Smoke leaves a laser cutter through a 147 mm hole in its upright steel rear wall, into a 150 mm duct. Two fans drive it, each 120 mm square, 41 mm deep with its guard and 0.5 kg in mass, with M4 screws on a 105 mm square. Design the piece that carries both fans side by side, centred on the hole, and leads their air into it. Fans and piece together may stand out no more than 120 mm from the wall, where the lift motor's bracket begins, and no finger may reach the rotors from the duct side. The air is warm and may carry embers; 300 a year.

Embers rule out plastic, so this is a tray of 2 mm DC01, laser cut, with four edges bent up 50 mm. Its open side is welded to the wall.

- **Face:** 290 x 170 mm takes the fans at 140 mm centres, with 20 mm between their frames.
- **Depth:** air turning into the hole passes a ring of π x 147 x 48 = 22,200 mm², more than the hole's 17,000 mm², so the depth does not throttle it. The slots do: those of both fans together open only 13,500 mm². With fans and screw heads it stands out about 95 mm.
- **Finger guard:** thirteen slots in front of each fan are cut in the same sheet. They are 6 mm wide, with 3 mm bars, and follow a 114 mm circle. This saves a second pair of guards. The blades start 11 mm inside the fans' frames and so 13 mm from the sheet's duct side. ISO 13857 asks for 10 mm from a 6 mm slot to the blades, but for 20 mm from a 7 mm slot, which would fall 7 mm short.
- **Fan screws:** holes of 5.4 mm take M4 clinch nuts, so the fans come off from the front.

The part in build123d (millimetres):

```python
"""Fan box, about the axis of the hole: the fans sit on z = 0, and the wall lies at z = 50.

XC and EXHAUST_Z are the hole's place in the cabinet, and do not move the part.
"""

import math
from build123d import *

SHEET = 1.5
PLATE = 2
CLINCH_HOLE = {3: 4.2, 4: 5.4, 5: 6.4}
XC = -12
FAN_PITCH = 105
EXHAUST_Z = 560
FAN_BOX = (290, 170, 50)
DOWN = (0, 0, -1)
UP = (0, 0, 1)
ON = (Align.CENTER, Align.CENTER, Align.MIN)


def at(point, z=UP, x=None):
    return Location(Plane(origin=point, x_dir=x, z_dir=z))


def grid(pitch, about=(0, 0)):
    """The corners of a hole pattern; a pitch of 0 gives a pair."""
    return sorted({(about[0] + i * pitch[0] / 2, about[1] + j * pitch[1] / 2) for i in (-1, 1) for j in (-1, 1)})


def row(count, pitch, about=0):
    return [about + (k - (count - 1) / 2) * pitch for k in range(count)]


def drill(points, d, way=DOWN, depth=5):
    """Holes that start at the points and run that way."""
    with Locations(*[at(point, way) for point in points]):
        Cylinder(d / 2, depth, align=ON, mode=Mode.SUBTRACT)


def anticlockwise(corners):
    area = sum(a[0] * b[1] - a[1] * b[0] for a, b in zip(corners, corners[1:] + corners[:1]))
    return corners if area > 0 else corners[::-1]


def inset(points, depth, closed=False):
    """The line through the points, moved to its left."""
    points = [Vector(*point) for point in points]
    lefts = [(b - a).normalized().rotate(Axis.Z, 90) for a, b in zip(points, points[1:] + points[:closed])]
    pairs = zip(lefts[-1:] + lefts, lefts) if closed else zip(lefts[:1] + lefts, lefts + lefts[-1:])
    return [tuple(point + (a + b) * (depth / (1 + a.dot(b))))[:2] for point, (a, b) in zip(points, pairs)]


def outline(corners, radii=()):
    """A polygon; radii pairs some of its corners with their rounding."""
    with BuildSketch() as shape:
        Polygon(*anticlockwise(list(corners)), align=None)
        for corner, radius in radii:
            fillet(shape.vertices().sort_by_distance((*corner, 0))[0], radius)
    return shape.sketch


def section(points, t=SHEET, radius=None):
    """A folded sheet seen edge on; the metal lies to the left of the line."""
    other, radius, radii = inset(points, t), radius or t, []
    for a, b, c, twin in zip(points, points[1:], points[2:], other[1:]):
        convex = (b[0] - a[0]) * (c[1] - b[1]) > (b[1] - a[1]) * (c[0] - b[0])
        radii += [(b, radius + t * convex), (twin, radius + t * (not convex))]
    return outline([*points, *other[::-1]], radii)


def slab(plane, sketch, length):
    with BuildPart() as solid:
        with BuildSketch(plane):
            add(sketch)
        extrude(amount=length)
    return solid.part


def flange(a, b, depth, t=SHEET, root=5):
    """A flange that rises from the edge a to b of a sheet on z = 0, which lies to the left of that edge."""
    edge = Vector(*b) - Vector(*a)
    plane = Plane(origin=(*a, 0), x_dir=edge.rotate(Axis.Z, 90), z_dir=edge)
    return slab(plane, section([(0, depth), (0, 0), (root, 0)], t), edge.length)


def pan(corners, depth, t=SHEET, relief=0):
    """A sheet on z = 0 with all its edges turned up."""
    floor = inset(anticlockwise(corners), 2 * t, closed=True)
    with BuildPart() as tray:
        extrude(outline(floor), amount=t)
        for a, b in zip(floor, floor[1:] + floor[:1]):
            short = (Vector(*b) - Vector(*a)).normalized() * relief
            add(flange(*inset([Vector(*a) + short, Vector(*b) - short], -2 * t), depth, t, root=2 * t + 0.5))
    return tray.part


def rectangle(width, height, about=(0, 0)):
    return [(about[0] + i * width / 2, about[1] + j * height / 2) for i, j in ((-1, -1), (1, -1), (1, 1), (-1, 1))]


FAN_BOX_FANS = [(x, EXHAUST_Z) for x in row(2, FAN_BOX[0] / 2 - 5, XC)]

with BuildPart() as box:
    add(pan(rectangle(*FAN_BOX[:2]), FAN_BOX[2], PLATE))
    for x, _ in FAN_BOX_FANS:
        with BuildSketch():  # the finger guard: slots of 6, the widest that ISO 13857 allows at 13 from the blades, between bars of 3
            for y in row(13, 9):
                with Locations((x - XC, y)):
                    SlotOverall(round(2 * math.sqrt(57 ** 2 - y ** 2)), 6)
        extrude(amount=PLATE, mode=Mode.SUBTRACT)
        drill([(*hole, 0) for hole in grid((FAN_PITCH, FAN_PITCH), (x - XC, 0))], CLINCH_HOLE[4], UP)

result = box.part
```
